- Makes the suction in a small robot vacuum: draws filtered air in from below and throws it outward.
- Turns at 8,000 rpm, anticlockwise seen from above, on about 2.5 mN m.
- Datum: the motor's mounting face, with distances measured downward along the shaft.
- Motor shaft: 2 mm, knurled, ends at 15.5. The motor's boss, 6.2 mm across, ends at 1.7.
- The motor's carrier, 37 mm across, ends at 2.0. Two screw heads under it, 8.5 mm off the axis, end at 4.1.
- Inlet: a fixed lip with a 65.2 mm bore, its upper face at 16.6.
- The surrounding chamber is 87 mm across, and the air leaves it upward round the impeller's rim.
- Wanted: 100,000 a year. It must stay on the shaft without a screw.

Air comes from below, so a 2 mm disc closes the top and eight open vanes hang from it. With no lower shroud, the whole piece draws from a plain two-part mould.

The disc is 62.6 mm across, which gives a tip speed of 26 m/s. The spinning stress is about ρu² = 1,050 x 26² = 0.7 MPa, so ABS is ample. The vanes lean back against the rotation. They are 9.5 mm high and taper from 1.4 mm at the disc to about 1.1 mm for draft. Their tips end close to the inlet lip, 0.5 mm above it and 1.7 mm inside its bore, to limit the air that slips back.

The hub is pressed on the shaft with 0.02 mm of interference. Only the lower 7 mm of its bore is tight; above that it is widened, so the knurl isn't forced through the full 13.5 mm. The hub's top stays 0.6 mm below the motor's carrier, and the disc 0.5 mm below the screw heads.

The part in OpenSCAD (millimetres):

```openscad
// Impeller, on the shaft's axis. z points up, and the motor's mounting face lies at z = 44.6.

$fn = 180;
eps = 0.01;

THIN = 2;
DRAFT = 1; // degrees
PIN_D = 2;
SEAT_L = 7;
MOTOR_PRESS = 0.02; // interference under the knurls, whose raised teeth are left off
IMPELLER_R = 31.3;
IMPELLER_Z = 38;
IMPELLER_TOP = 42;
VANES = 8;
VANE_Z = 28.5;
VANE_T = 1.2;
VANE_LINE = [[16.7, 4], [24.3, -8], [31, -25]]; // radius, angle

HUB_R = 3.1; // at the disc
HUB_DRAFT = 4;
HUB_FILLET = 0.8;
BOSS_R = 3;

vane_h = IMPELLER_Z - VANE_Z;
vane_taper = vane_h * tan(DRAFT);

function polar(r, angle) = r * [cos(angle), sin(angle)];

// Centre of the circle through three points
function arc_centre(a, b, c) =
    let (u = b - a, v = c - a)
    a + [v.y * (u * u) - u.y * (v * v), u.x * (v * v) - v.x * (u * u)] / (2 * cross(u, v));

// Disc, hub and boss
module body() {
    tip_r = HUB_R - vane_h * tan(HUB_DRAFT);
    fillet_at = [tip_r + HUB_FILLET * (tan(HUB_DRAFT) - 1 / cos(HUB_DRAFT)), VANE_Z + HUB_FILLET];
    steps = 16;
    rotate_extrude()
        polygon([
            [0, VANE_Z],
            for (i = [0:steps]) fillet_at + polar(HUB_FILLET, -90 + i * (90 - HUB_DRAFT) / steps),
            [HUB_R, IMPELLER_Z],
            [IMPELLER_R, IMPELLER_Z],
            [IMPELLER_R, IMPELLER_Z + THIN],
            [BOSS_R, IMPELLER_Z + THIN],
            [BOSS_R - (IMPELLER_TOP - IMPELLER_Z - THIN) * tan(DRAFT), IMPELLER_TOP],
            [0, IMPELLER_TOP]
        ]);
}

// One vane: an arc with square ends, narrowing downwards on all sides
module vane() {
    pts = [for (p = VANE_LINE) polar(p[0], p[1])];
    centre = arc_centre(pts[0], pts[1], pts[2]);
    r = norm(pts[0] - centre);
    w = VANE_T + 0.2;
    from = pts[0] - centre;
    to = pts[2] - centre;

    module beyond_end()
        rotate([-DRAFT, 0, 0])
            translate([-2 * r, 0, -vane_h - 2])
                cube([4 * r, 2 * r, vane_h + 4]);

    translate([centre.x, centre.y, IMPELLER_Z])
        difference() {
            translate([0, 0, -vane_h])
                cylinder(h = vane_h + eps, r1 = r + w / 2 - vane_taper, r2 = r + w / 2);
            translate([0, 0, -vane_h - eps])
                cylinder(h = vane_h + 3 * eps, r1 = r - w / 2 + vane_taper, r2 = r - w / 2);
            rotate(atan2(from.y, from.x)) beyond_end();
            rotate(atan2(to.y, to.x)) mirror([0, 1, 0]) beyond_end();
        }
}

module vanes() {
    intersection() {
        for (k = [0:VANES - 1])
            rotate(k * 360 / VANES) vane();
        translate([0, 0, VANE_Z])
            cylinder(h = vane_h + eps, r1 = IMPELLER_R - 0.2 - vane_taper, r2 = IMPELLER_R - 0.2);
    }
}

// A press seat through the hub, entered at the top. The hub is wider on that side, by the relief.
module shaft_seat(d, tight, relief = 0.5) {
    start = VANE_Z + SEAT_L;
    seat_r = (d - tight) / 2;
    wide_r = (d + relief) / 2;
    rotate_extrude()
        polygon([
            [0, VANE_Z - eps],
            [seat_r, VANE_Z - eps],
            [seat_r, start - (wide_r - seat_r)],
            [wide_r, start],
            [wide_r + (IMPELLER_TOP + eps - start) * tan(DRAFT), IMPELLER_TOP + eps],
            [0, IMPELLER_TOP + eps]
        ]);
}

difference() {
    union() {
        body();
        vanes();
    }
    shaft_seat(PIN_D, MOTOR_PRESS);
    // ejector pads
    for (k = [0:VANES - 1])
        rotate(10.5 + k * 360 / VANES)
            translate([22.5, 0, IMPELLER_Z - eps])
                cylinder(h = 0.15 + eps, d = 6.5);
}
```
